The mesh liner of a furnace tray has a round hole in its middle, and the 20 cut wire ends round it need something to finish against. Otherwise they snag gloves and work loose.

Datum is the tray surface under the mesh, on the hole's axis. The wires are 2.5 mm thick and crimped, so their ends arrive at different heights, anywhere from 0 to 5.9 mm. They are cut to a circle of 85 mm diameter. A tray eye of 60 mm diameter stands up inside the hole, and the liner needs about 10 mm of room round it.

There is no load beyond handling and parts sliding against it. It goes through nitriding gas at up to 580 °C with the mesh, which is 25Cr-20Ni wire. Plan for 600 a year.

A closed ring meets every wire wherever it ends, so I take a slice of 310 tube, 85 mm outside with a 2 mm wall. Its outside matches the cut circle, and its alloy grows with the mesh and can be TIG welded to it.

The height is 7 mm. The weave reaches 5.9 mm, so even the highest wire end lands on metal, with about 1 mm to spare for the weld. Inside, 81 mm leaves 10.5 mm round the 60 mm eye.

Rolling a strip and welding it shut would add a seam and a step to each ring. Sawing tube needs no tooling, and tumbling takes off the burrs.

The model, in OpenSCAD:

```openscad
// Hole ring. A closed slice of tube, against which all 20 cut wires of the centre hole end.

$fn = 192;

hole_d = 85;
hole_ring_t = 2;
hole_ring_h = 7;

linear_extrude(height = hole_ring_h)
    difference() {
        circle(d = hole_d);
        circle(r = hole_d / 2 - hole_ring_t);
    }
```
